- An observation aircraft carries its satellite receiver above the tail, away from power leads. This piece holds it there.
- Datum: centre of the receiver's underside; z runs up the mast's axis, which leans 15° back from the aircraft's vertical.
- Receiver: 75 mm round, 49 g, with the aircraft's arming button on top and two M2.5 threads 14 mm ahead of and behind the centre. They are reached only from below.
- A 3 mm cable runs from the receiver into the body.
- Below, a round socket of 20.3 mm bore in the body ends at z = −93. A 2.9 mm retaining screw enters it from the side at z = −82, turned 20° from forward.
- The body's curved skin crosses the axis at about z = −65.
- Worst load: a thumb on the arming button, say 20 N. A 2 g touchdown gives only about 1 N at the receiver.
- Rain and sun; 80 a year.

A thumb's 20 N, pressed straight down, puts about 5 N across the leaning mast. Some 78 mm lower, at the skin, that stresses the 20 mm spigot to about 1 MPa, and sintered PA12 bears over 40. So the mast is a matter of shape and weight. I make it hollow, in sintered PA12, and paint it. No tool is needed for its changing section or for the foot that fits the body.

The top is an ellipse of 72 × 66 mm, just inside the 75 mm receiver. It narrows to 72 × 24 mm near the foot, so it stays slim from the front. The side walls are about 1.7 mm and the top is 3 mm thick. At the back, a notch 13 mm high takes 10 mm off the top's length and opens the hollow.

A 20 mm spigot runs through the middle and down into the socket. Its 16 mm bore passes the cable, and a thickened spot inside takes the retaining screw in a 2.3 mm pilot hole.

The receiver's screws sit deep inside. The hollow is open below the front one, so screw and driver go straight in; a 5.5 mm hole in the foot's floor, in line with the rear one, lets them in there. The foot's underside follows the skin with 0.1 mm of play.

The part in build123d (millimetres):

```python
"""Mast. The origin is the centre of the receiver's top, 13 mm above the brief's datum."""

import math
from bisect import bisect
from functools import cache
from build123d import *

TAIL_TIP, NOSE_TIP, NOSE_X = (-330, 266), (155, 206), 150
STATIONS = (-310, -270, -200, -100, 0, 80, 130)
BACK_LINE = (304, 328, 346, 356, 357, 337, 300)
KEEL_LINE = (229, 207, 178, 156, 153, 155, 169)
HALF_WIDTH = (54, 89, 119, 137, 140, 137, 111)
BACK_FULLNESS, BELLY_FULLNESS, WAIST, FULL_FROM_X = 2.1, 3.9, 0.44, -60
WALL = 1.7
DRAFT = 1.5
MAST_TOP, MAST_LEAN = (-335, 375), 15
SPIGOT_D, SPIGOT_END, MAST_SCREW_Z, MAST_SCREW_TURN = 20, 104, -95, 20
PUCK_H = 13
PUCK_SCREWS = ((14, 0), (-14, 0))
MAST_ROWS, MAST_FOOT, MAST_NOTCH = ((-PUCK_H, 36, 33), (-38, 36, 22), (-64, 36, 15), (-89, 36, 12)), (-104, 21, 8), (10, 13)  # height, half length, half width
GLUE = 0.1
GRIP = 3
CLEAR = {2: 2.4, 2.2: 2.6, 2.5: 2.9, 2.9: 3.3, 3: 3.4, 4: 4.5}
PILOT_HOLE = {2.2: 1.7, 2.9: 2.3}
LEAD_IN = 0.4
UP, DOWN, CUT = (Align.CENTER, Align.CENTER, Align.MIN), (Align.CENTER, Align.CENTER, Align.MAX), Mode.SUBTRACT
X = Vector(1, 0, 0)
Z = Vector(0, 0, 1)


def sin(degrees):
    return math.sin(math.radians(degrees))


def cos(degrees):
    return math.cos(math.radians(degrees))


def seat(origin, out=Z):
    """A place on a face, with z pointing out of the material."""
    return Plane(origin=origin, z_dir=out).location


def seats(points, z, out=Z):
    return [seat((x, y, z), out) for x, y in points]


def sunk(places, depth):
    return [place * Pos(0, 0, -depth) for place in places]


def pegs(d, length, places, mode=Mode.ADD):
    with Locations(*places):
        Cylinder(d / 2, length, align=UP, mode=mode)


def holes(d, depth, places):
    with Locations(*places):
        Cylinder(d / 2, depth, align=DOWN, mode=CUT)


def prism(points, plane, length, r=0, mode=Mode.ADD):
    with BuildSketch(plane) as outline:
        Polygon(*points, align=None)
        if r:
            fillet(outline.vertices(), r)
    extrude(outline.sketch, length, dir=plane.z_dir, mode=mode)


def turned(profile, mode=Mode.ADD):
    """A profile of (radius, z) revolved about Z."""
    with BuildSketch(Plane.XZ) as half:
        Polygon(*profile, align=None)
    revolve(half.sketch, Axis.Z, mode=mode)


def flared(rows, place=Location(), mode=Mode.ADD):
    """A loft through ellipses of (height, half length, half width)."""
    outlines = []
    for z, a, b in rows:
        with BuildSketch(place * Pos(0, 0, z)) as outline:
            Ellipse(a, b)
        outlines.append(outline.sketch)
    loft(outlines, mode=mode)


@cache
def guide(heights, ends, way, wall):
    """The back, keel or plan line from tail to nose, moved inward by wall."""
    points = [(TAIL_TIP[0], ends[0]), *zip(STATIONS, heights), (NOSE_TIP[0], ends[1])]
    line = Edge.make_spline([Vector(*p) for p in points], tangents=[Vector(0, way), Vector(0, -way)], scale=False)
    spots = [(line.position_at(k / 400), line.tangent_at(k / 400)) for k in range(401)]
    return [(p.X + way * wall * t.Y, p.Y - way * wall * t.X) for p, t in spots]


def row(x, wall=0):
    """Half width, keel, waist and back heights and the belly's fullness at x."""
    def read(line):
        k = min(max(bisect(line, (x,)), 1), len(line) - 1)
        (x0, a), (x1, b) = line[k - 1], line[k]
        return a + (b - a) * (x - x0) / (x1 - x0)

    tips = (TAIL_TIP[1], NOSE_TIP[1])
    keel, back = read(guide(KEEL_LINE, tips, -1, wall)), read(guide(BACK_LINE, tips, 1, wall))
    k = min((x - TAIL_TIP[0]) / (FULL_FROM_X - TAIL_TIP[0]), 1)
    k = k * k * (3 - 2 * k)
    waist = keel + (back - keel) * (0.5 + (WAIST - 0.5) * k)
    return read(guide(HALF_WIDTH, (0, 0), 1, wall)), keel, waist, back, BACK_FULLNESS + (BELLY_FULLNESS - BACK_FULLNESS) * k


def section(x, wall):
    half, keel, waist, back, belly = row(x, wall)
    points = []
    for angle in range(-90, 270, 10):
        high, n, lean = (back - waist, BACK_FULLNESS, 0) if sin(angle) > 0 else (waist - keel, belly, sin(DRAFT))
        r = (abs(cos(angle)) ** n + abs(sin(angle)) ** n) ** (-1 / n)
        y = half * r * cos(angle)
        points.append(Vector(x, y, waist + (high - abs(y) * lean) * r * sin(angle)))
    return Wire([Edge.make_spline(points, periodic=True, parameters=list(range(len(points) + 1)))])


@cache
def skin(wall=0):
    """The body's outer form, or the form that lies wall inside it."""
    tail, nose = TAIL_TIP[0] + wall, NOSE_TIP[0] - wall
    first, last = 3, math.degrees(math.acos(1 - 2 * (NOSE_X - wall - tail) / (nose - tail)))
    return Solid.make_loft([section(tail + (nose - tail) * (1 - cos(first + (last - first) * k / 27)) / 2, wall) for k in range(28)])


MAST = Pos(MAST_TOP[0], 0, MAST_TOP[1]) * Rot(0, -MAST_LEAN, 0)
MAST_SEAT = Rot(0, 0, MAST_SCREW_TURN) * seat((SPIGOT_D / 2 + GRIP, 0, MAST_SCREW_Z), X)


def at_mouth(d, z, way, outside):
    """The two profile points of a lead-in at diameter d; way is +1 at the upper end."""
    r = d / 2
    pair = [(r, z - way * LEAD_IN), (r - LEAD_IN if outside else r + LEAD_IN, z)]
    return pair if (way > 0) == outside else pair[::-1]


(top, long, wide), (notch, deep) = MAST_ROWS[0], MAST_NOTCH
with BuildPart() as p:
    flared(MAST_ROWS)
    flared([MAST_ROWS[-1], MAST_FOOT])
    flared([(top - GRIP, long - WALL, wide - 2 * WALL), *[(z + 1, a - WALL, b - WALL) for z, a, b in MAST_ROWS[1:]]], mode=CUT)
    add(MAST.inverse() * skin(-GLUE), mode=CUT)
    turned([(0, -SPIGOT_END), *at_mouth(SPIGOT_D, -SPIGOT_END, -1, True), (SPIGOT_D / 2, top), (0, top)])
    holes(SPIGOT_D - 4, SPIGOT_END, [Location()])
    # boss for the screw that holds the mast
    pegs(7, 6.5, sunk([MAST_SEAT], GRIP + 7.5))
    holes(PILOT_HOLE[2.9], GRIP + 8, [MAST_SEAT])
    prism([(notch - long, top), (notch / 2 - long, top - deep), (-long - 1, top - deep), (-long - 1, top)], Plane.XZ.offset(-wide), 2 * wide, mode=CUT)
    holes(CLEAR[2.5], GRIP, seats(PUCK_SCREWS, top))
    # way in for the receiver's screws; only the rear hole meets the foot's floor
    holes(5.5, MAST_ROWS[-1][0] + 2 - MAST_FOOT[0], seats(PUCK_SCREWS, MAST_ROWS[-1][0] + 2))

result = p.part
```
